Customers see this piece first: it wraps the front and sides of a small pallet truck's body and must shrug off knocks from carts. Heights are from the floor, and depths from the body's foremost plane. The outline is flat to 168 mm each side of centre, slopes back 38 mm to sides at ±312, and meets a rear cover at depth 166. The frame lies 3.5 mm inside this outline. Four M4 screws in rubber grommets, which need 8 mm holes, hold the cover at height 116: at ±152, and 132 along each slope. Skirts end at height 107.5 below it; top plates rest on it at 257, from 166.5 mm each side of centre outward. Between them lies the deck, screwed at its front corners to two 18 mm tabs that are welded inside the cover's top edge at ±156. On each side it must hide a 29 mm tool hole at depth 103, height 178, and on the right it must leave free a 20 mm service socket at depth 166, height 160. The truck is made 200 times a year, with one cover each.

The outline is all flats and creases, so one strip of 1.5 mm DC01 does it: laser-cut, then bent four times with a 3 mm inside radius. DC01 bends cleanly and welds to the rear cover and top plates. At 1.5 mm thick, the sheet keeps 2 mm clear of the frame all round. The grommets bridge that gap, so a light knock is not passed straight to the frame.

The band stands from height 108 to 257. Above 212 its sides run back to the seam. Below that they are cut away along a sloping edge, from depth 127 at the bottom to 145. This leaves the service socket in the open, while the tool hole, which ends at depth 117, stays covered.

All four fixing holes are near the lower edge, since the welded top plates hold the upper one along the slopes and sides, and the deck holds it across the front, through the two tabs.

The model, in FreeCAD:

```python
"""Front cover. White band round the front. Its sides are cut away below, to leave the service socket free.

X runs to the right, Y to the rear and Z up from the floor. Y = 0 lies 282 behind the body's foremost plane, so depth = Y + 282."""

import math
import FreeCAD as App
import Part
from FreeCAD import Vector

SIDES = (-1, 1)
UP = Vector(0, 0, 1)
FRONT = Vector(0, -1, 0)


def polar(radius, angle, centre=(0, 0)):
    return (centre[0] + radius * math.cos(math.radians(angle)), centre[1] + radius * math.sin(math.radians(angle)))


GROMMET_D = 8
BODY_HALF = 312
BODY_FRONT = -282
CREASE_X = 168
FACET_Y = -244
COVER_T, COVER_LOW, COVER_TOP, COVER_SEAM_Y = 1.5, 108, 257, -116
COVER_GAP = 2  # to the frame, all round; grommets bridge it at the screws
SKIN = COVER_T + COVER_GAP
NOTCH_Z, NOTCH_Y = 212, (-155, -137)
COVER_SCREW = (152, 116)
FACET_SCREW_ALONG = 132
FACET_ANGLE = math.degrees(math.atan2(FACET_Y - BODY_FRONT, BODY_HALF - CREASE_X))
FRAME_FRONT = BODY_FRONT + SKIN


def outline(points, radii):
    """A polygon, with a radius for each corner."""
    corners = []
    for before, point, after, radius in zip([points[-1], *points], points, [*points[1:], points[0]], radii):
        corner = Vector(*point, 0)
        if not radius:
            corners.append([corner])
            continue
        back = (Vector(*before, 0) - corner).normalize()
        ahead = (Vector(*after, 0) - corner).normalize()
        half = back.getAngle(ahead) / 2
        reach = radius / math.tan(half)
        middle = corner + (back + ahead).normalize() * (radius / math.sin(half) - radius)
        corners.append([corner + back * reach, middle, corner + ahead * reach])
    edges = []
    for corner, following in zip(corners, [*corners[1:], corners[0]]):
        if len(corner) == 3:
            edges.append(Part.Arc(*corner).toShape())
        edges.append(Part.LineSegment(corner[-1], following[0]).toShape())
    return Part.Face(Part.Wire(edges))


def shifted(path, by):
    """A path of straight lines, moved to its left."""
    ways = [math.degrees(math.atan2(b[1] - a[1], b[0] - a[0])) for a, b in zip(path, path[1:])]
    halves = [(come, ((go - come + 180) % 360 - 180) / 2) for come, go in zip([ways[0], *ways], [*ways, ways[-1]])]
    return [polar(by / math.cos(math.radians(half)), come + half + 90, point) for point, (come, half) in zip(path, halves)]


def bent(path, thickness, radius):
    """The section of a bent sheet that lies to the left of the path; radius is the inside one."""
    lefts = [(b[0] - a[0]) * (c[1] - b[1]) > (b[1] - a[1]) * (c[0] - b[0]) for a, b, c in zip(path, path[1:], path[2:])]
    near = [0, *(radius + thickness * left for left in lefts), 0]
    far = [0, *(radius + thickness * (not left) for left in lefts), 0]
    return outline([*path, *shifted(path, thickness)[::-1]], near + far[::-1])


def facet(side, along, z):
    """A point on the frame's face behind a front facet, and the way outward."""
    crease = shifted([(0, BODY_FRONT), (CREASE_X, BODY_FRONT), (BODY_HALF, FACET_Y)], SKIN)[1]
    x, y = polar(along, FACET_ANGLE, crease)
    return Vector(side * x, y, z), Vector(*polar(1, side * FACET_ANGLE - 90), 0)


def body_front(end_y):
    """The cover's outside in plan, from one side round the front to the other."""
    right = [(CREASE_X, BODY_FRONT), (BODY_HALF, FACET_Y), (BODY_HALF, end_y)]
    return [(-x, y) for x, y in right[::-1]] + right


COVER_BEND = 3
COVER_FIXINGS = [at for s in SIDES for at in ((Vector(s * COVER_SCREW[0], FRAME_FRONT, COVER_SCREW[1]), FRONT), facet(s, FACET_SCREW_ALONG, COVER_SCREW[1]))]  # on the frame, with the way outward
COVER_HOLES = [Part.makeCylinder(GROMMET_D / 2, COVER_T + 2, at + out * (SKIN + 1), out * -1) for at, out in COVER_FIXINGS]

section = bent(body_front(COVER_SEAM_Y), COVER_T, COVER_BEND)
section.translate(UP * COVER_LOW)
cover = section.extrude(UP * (COVER_TOP - COVER_LOW))

notch_points = [(NOTCH_Y[0], COVER_LOW), (0, COVER_LOW), (0, NOTCH_Z), (NOTCH_Y[1], NOTCH_Z), (NOTCH_Y[0], COVER_LOW)]
notch = Part.Face(Part.makePolygon([Vector(-BODY_HALF - 1, y, z) for y, z in notch_points]))
cover = cover.cut(notch.extrude(Vector(2 * (BODY_HALF + 1), 0, 0)))

for hole in COVER_HOLES:
    cover = cover.cut(hole)

result = cover
Part.show(result)
```
